A small robot hand has one driven jaw and one fixed finger. You design the finger. It should yield and wrap round a thin drinks can, 53 mm across, instead of denting it.

Datum: the hand's middle plane is z = 0; y runs to the fingertips, and +x points to the jaw. The root sits between two ears with 18.2 between them, on a floor at y 37.5; the ears end at y 49. Two M3 screws cross it along z at x −28 and −18.3, y 44. The hand's left side is at x −35.

The jaw pivots at (20.2, 23.4), is 82 long and presses the can with about 17 N near y 90. A foam pad, 19 by 15 and 3 thick, is glued on at the tip.

Indoor use. We need 1,000 a year; our printers run rigid plastics only, and we can pay for one small, simple tool.

TPU 95A is soft enough to bend and tough enough to do so again and again. As the printers can't run it, the finger is moulded, in a one-cavity aluminium tool that parts on the middle plane. Each half carries half of every cell's core, with 0.5° of draft, so there are no slides.

Two skins, 2 mm thick at the middle plane, run from the root and meet near the tip at y 103. Twelve ribs of 1.1 mm join them, slanted more and more toward the tip. When the can pushes the front skin back, the ribs make the skins slide past each other, and the tip should curl toward the can. I expect about 9 mm of give at 17 N. Both are still to be tested.

The root is 18 thick and fits the ears with 0.1 a side. Beside its screw holes it has two cored slots, which thin the heaviest section and so limit sink marks. A raised land, 11 long, takes the pad.

CAD program (FreeCAD, mm):

```python
"""Ribbed finger. Two soft skins joined by slanted ribs, with a land for the pad. Under the jaw's 17 N or so its face should give about 9 and its tip curl round the work; both are still to be tested."""

import math
import FreeCAD as App
import Part
from FreeCAD import Vector

M3_CLEAR = 3.3
THROUGH = 80  # a cut that goes right through
HAND_LEFT = -35
HAND_FRONT = 37.5
SEAT_FRONT = 49
FINGER_SCREWS = (-28, -18.3)
FINGER_SCREW_Y = 44
FINGER_DRAFT, FINGER_CELL_R, FINGER_CORES, FINGER_CORE = 0.5, 0.4, (-32.3, -23.2), (9, 2)
FINGER_HALF, FINGER_FACE, FINGER_ROOT, FINGER_TIP, FINGER_SKIN = 9, -12.3, 51, 103, 2
FINGER_BACK = [(HAND_LEFT, SEAT_FRONT), (-27.8, 77), (-14, FINGER_TIP)]
FINGER_RIBS, FINGER_RIB_T, FINGER_RIB_AT, FINGER_RIB_SLANT = 12, 1.1, (53.6, 2.9, 0.05), (8, 4)
FINGER_LAND, FINGER_LAND_SLANT = (11, 2.7), 4  # long, and high at the tip; it rises toward the root, where the pad stands free of the finger
LAND_CORNER = 0.001  # the inner corner at the land's root is all but sharp at mid-plane, and opens into a cone with the draft
Z = Vector(0, 0, 1)

(first, pitch, growth), (long, high) = FINGER_RIB_AT, FINGER_LAND
spread = FINGER_HALF * math.tan(math.radians(FINGER_DRAFT))
back = Part.Circle(*[Vector(x, y, 0) for x, y in FINGER_BACK])


def back_x(y, inset):
    """Where the back, moved inward by inset, crosses a height y."""
    return back.Center.x - math.sqrt((back.Radius - inset) ** 2 - (y - back.Center.y) ** 2)


def back_y(x, inset):
    """Where the back, moved inward by inset, crosses a line at x."""
    return back.Center.y + math.sqrt((back.Radius - inset) ** 2 - (x - back.Center.x) ** 2)


def back_arc(start, end, inset):
    """The back between two of its points."""
    y = (start.y + end.y) / 2
    return Part.Arc(start, Vector(back_x(y, inset), y, 0), end).toShape()


def outline(inset):
    """The finger's outline with its land, moved inward by inset."""
    left, right = HAND_LEFT + inset, FINGER_FACE - inset
    front, tip = HAND_FRONT + inset, FINGER_TIP - inset
    land = FINGER_TIP - long
    slant = math.radians(FINGER_LAND_SLANT)

    def land_x(y):
        return FINGER_FACE + high + (FINGER_TIP - y) * math.tan(slant) - inset / math.cos(slant)

    r = LAND_CORNER + inset
    centre = Vector(FINGER_FACE + LAND_CORNER, land - LAND_CORNER, 0)
    corner = [centre + Vector(-r, 0, 0), centre + Vector(-r, r, 0) * math.sqrt(0.5), centre + Vector(0, r, 0)]
    seat = Vector(left, back_y(left, inset), 0)
    end = Vector(back_x(tip, inset), tip, 0)
    edges = Part.makePolygon([seat, Vector(left, front, 0), Vector(right, front, 0), corner[0]]).Edges
    edges.append(Part.Arc(*corner).toShape())
    edges += Part.makePolygon([corner[2], Vector(land_x(land + inset), land + inset, 0), Vector(land_x(tip), tip, 0), end]).Edges
    edges.append(back_arc(end, seat, inset))
    return Part.Wire(edges)


def slot(x, y, grow):
    """A cored slot along y, widened all round by grow."""
    length, width = FINGER_CORE
    r, h = width / 2 + grow, (length - width) / 2
    a, b = Vector(x + r, y - h, 0), Vector(x + r, y + h, 0)
    c, d = Vector(x - r, y + h, 0), Vector(x - r, y - h, 0)
    return Part.Wire([
        Part.LineSegment(a, b).toShape(),
        Part.Arc(b, Vector(x, y + h + r, 0), c).toShape(),
        Part.LineSegment(c, d).toShape(),
        Part.Arc(d, Vector(x, y - h - r, 0), a).toShape(),
    ])


def drafted(bottom, top):
    """A solid from the mid-plane outline to the one at the finger's side."""
    return Part.makeLoft([bottom, top.translated(Z * FINGER_HALF)], True, True)


half = drafted(outline(0), outline(spread))

# the cells are drawn smaller by their corner radius, then grown back with round corners
inset = FINGER_SKIN + FINGER_CELL_R
right, root = FINGER_FACE - inset, FINGER_ROOT + FINGER_CELL_R
a = Vector(back_x(root, inset), root, 0)
b = Vector(right, root, 0)
c = Vector(right, back_y(right, inset), 0)
inside = Part.Face(Part.Wire(Part.makePolygon([a, b, c]).Edges + [back_arc(c, a, inset)]))
ribs = []
for k in range(FINGER_RIBS):
    thick = FINGER_RIB_T + 2 * FINGER_CELL_R
    rib = Part.makePlane(THROUGH, thick, Vector(-THROUGH / 2, -thick / 2, 0))
    rib.Placement = App.Placement(
        Vector(FINGER_FACE - FINGER_SKIN, first + pitch * k + growth * k * k, 0),
        App.Rotation(Z, -FINGER_RIB_SLANT[0] - FINGER_RIB_SLANT[1] * k),
    )
    ribs.append(rib)

cuts = []
for cell in inside.cut(ribs).Faces:
    bottom = cell.makeOffset2D(FINGER_CELL_R).Wires[0]
    top = cell.makeOffset2D(FINGER_CELL_R + spread).Wires[0]
    cuts.append(drafted(bottom, top))

# the root: two screw holes, and a cored slot beside each
for x in FINGER_SCREWS:
    cuts.append(Part.makeCone(M3_CLEAR / 2, M3_CLEAR / 2 + spread, FINGER_HALF, Vector(x, FINGER_SCREW_Y, 0)))
for x in FINGER_CORES:
    cuts.append(drafted(slot(x, FINGER_SCREW_Y, 0), slot(x, FINGER_SCREW_Y, spread)))

half = half.cut(cuts)
result = half.fuse(half.mirror(Vector(0, 0, 0), Z))
Part.show(result)
```
